The robot's torso has an opening at the top for its neck. We need a raised cover that hides it and closes the fire enclosure there. It comes in a front and a rear half, alike, with a 0.8 mm seam between them; 300 halves a year.

- Torso: 872 mm high at the top, rounded fore and aft with a radius of 176.5 mm in the middle and 165 mm near the rim's legs. The opening is 230 mm wide.
- Neck ring: on the robot's axis, 222 mm across at its top, its wall drawing in by 3 degrees downward. Its top is 877 mm high and should show in front.
- A raised rim, bonded to the torso, frames each half. Look down on the chest at 45 degrees: its inner edge is a U, 294 mm wide, with 120 mm corners and a 180 mm bow. The bow's lowest point is 64 mm down the slope from the axis at height 695. The rim's legs scatter by a few tenths.

It carries only a resting hand. Each half comes off together with its torso shell.

A shallow dome, wider than 290 mm and doubly curved, suits vacuum forming. Flame-retardant ABS of 3 mm serves the enclosure. Both halves are formed as a pair and parted, then routed along the outline and round the neck.

The dome's outer face stands up to about 26 mm over the torso on the centre line and sinks toward the sides and the rim, so that it reads as one shape with the shoulders. At the neck its cut edge has a radius of 111.8 mm, 0.8 mm outside the ring's top. In front, where it meets the ring lower down, the gap is about 1.5 mm.

The outline follows the rim's U. At the bow it leaves 0.15 mm for glue, which locates the dome. At the two legs it leaves 0.45 mm, so a rim that comes out slightly narrow doesn't squeeze it out of place. Each half stops 0.4 mm from the middle plane.

The model, in build123d:

```python
"""Collar. One half."""

import math
from functools import cache
from build123d import *

WALL = 3  # formed ABS covers
BOND = 0.15  # glue line
TORSO_HALF = 187
TORSO_FRONT = 186
TORSO_TOP = 872
BELLY_Z, BELLY_R, HEM_Z, HEM_R = 510, 2000, 300, 62
CROWN = 17
EDGE_ROLL = 11
SEAM = 0.8
COLLAR_Z, COLLAR_TILT = 695, 45  # the outlines are drawn on a plane that slopes through this height
COLLAR_IN, COLLAR_IN_START = (147, 120, 180, 0), -62
COLLAR_SWELL = [(0, 3), (0.19, 12), (0.38, 21.5), (0.56, 21.5), (0.78, 12), (1, 0)]  # share of the way down the chest, the underside's height over it in the middle, less 1 mm
COLLAR_SWEEP = (66, 44)
RING_R = 111
COLLAR_HOLE_R, COLLAR_PLAY = RING_R + SEAM, 0.45  # room at each of the rim's legs, for what the moulding scatters
DOME_START = COLLAR_IN_START + COLLAR_PLAY - BOND  # the dome is bonded against the rim's bow
HEAD_Z = 1023
SIDES = (1, -1)


def sin(degrees):
    return math.sin(math.radians(degrees))


def cos(degrees):
    return math.cos(math.radians(degrees))


def tan(degrees):
    return math.tan(math.radians(degrees))


def polar(r, degrees, centre=(0, 0)):
    return (centre[0] + r * cos(degrees), centre[1] + r * sin(degrees))


def u_parts(shape):
    """A U that opens toward -y: the centres of its right corner and its apex, and the angle at which they meet."""
    half, corner, apex, flat = shape
    angle = math.degrees(math.acos((half - corner) / math.hypot(apex - corner, flat)) + math.atan2(flat, apex - corner))
    return (half - corner, 0), (0, (corner - apex) * sin(angle) + flat * cos(angle)), angle


def u_face(shape, grow=0, leg=100):
    """The area inside a U, grown all round, with straight legs."""
    side, middle, angle = u_parts(shape)
    corner, apex = shape[1] + grow, shape[2] + grow
    right = [(shape[0] + grow, -leg), polar(corner, 0, side), polar(corner, angle / 2, side), polar(corner, angle, side), polar(apex, angle, middle)]
    edges = [Edge.make_three_point_arc(right[4], polar(apex, 90, middle), (-right[4][0], right[4][1])), Edge.make_line(right[0], (-right[0][0], -leg))]
    for s in SIDES:
        p = [(s * x, y) for x, y in right]
        edges += [Edge.make_line(p[0], p[1]), Edge.make_three_point_arc(*p[1:4])] + ([Edge.make_line(p[3], p[4])] if shape[3] else [])
    return Face(Wire(edges))


def torso_arcs(x):
    """Centre (y, z) and radius of the shoulder, the belly and the hem at x, and how far the edge rolls in there."""
    belly = BELLY_R - TORSO_FRONT + CROWN * (x / TORSO_HALF) ** 2
    rise = TORSO_TOP - BELLY_Z
    top = (BELLY_R**2 - belly**2 - rise**2) / (2 * (BELLY_R - rise))
    hem = belly - math.sqrt((BELLY_R - HEM_R) ** 2 - (BELLY_Z - HEM_Z) ** 2)
    return ((0, TORSO_TOP - top), top), ((belly, BELLY_Z), BELLY_R), ((hem, HEM_Z), HEM_R), EDGE_ROLL * (x / TORSO_HALF) ** 14


def collar_plane(side):
    """The sloping plane on which the collar's front (1) or rear (-1) outline is drawn; its y runs down the chest."""
    return Plane(origin=(0, 0, COLLAR_Z), x_dir=(-side, 0, 0), z_dir=(0, -side * sin(COLLAR_TILT), cos(COLLAR_TILT)))


@cache
def collar_outline(shape, start, grow=0):
    """All that lies within one of the collar's outlines, front and rear."""
    with BuildPart() as half:
        extrude(collar_plane(1) * Pos(0, start, 40) * u_face(shape, grow, 200), 220, dir=collar_plane(1).z_dir)
        split(bisect_by=Plane.XZ)
        mirror(about=Plane.XZ)
    return half.part


@cache
def collar_form(over=0, half=165):
    """The collar's dome as a solid, grown from its underside by over."""
    sections = []
    for k in range(-6, 7):
        x = half * k / 6
        (centre, r), *_ = torso_arcs(x)
        share = x / COLLAR_IN[0]
        sweep = COLLAR_SWEEP[0] - (COLLAR_SWEEP[0] - COLLAR_SWEEP[1]) * share**2
        right = [polar(r + 1 + swell * (1 - share**2), 90 - sweep * t, centre) for t, swell in COLLAR_SWELL]
        curve = Edge.make_spline([(x, -y, z) for y, z in right[:0:-1]] + [(x, y, z) for y, z in right])
        ways = [curve.tangent_at(j / 32) for j in range(33)]
        points = [curve.position_at(j / 32) + Vector(0, -w.Z, w.Y) * over for j, w in enumerate(ways)]
        ends = [points[0] - ways[0] * 24, points[-1] + ways[-1] * 24]
        feet = [Vector(x, e.Y + s * (e.Z - 700 + over) * tan(12), 700 + over) for e, s in zip(ends, (-1, 1))]
        closing = [points[-1], ends[1], feet[1], feet[0], ends[0], points[0]]
        sections.append(Wire([Edge.make_spline(points, [ways[0], ways[-1]]), *(Edge.make_line(a, b) for a, b in zip(closing, closing[1:]))]))
    return Solid.make_loft(sections)


with BuildPart() as collar:
    add(collar_form(WALL, 156))
    add(collar_outline(COLLAR_IN, DOME_START, -COLLAR_PLAY), mode=Mode.INTERSECT)
    add(collar_form(), mode=Mode.SUBTRACT)
    Cylinder(COLLAR_HOLE_R, 2 * HEAD_Z, mode=Mode.SUBTRACT)
    split(bisect_by=Plane.XZ.offset(SEAM / 2))

result = collar.part
```
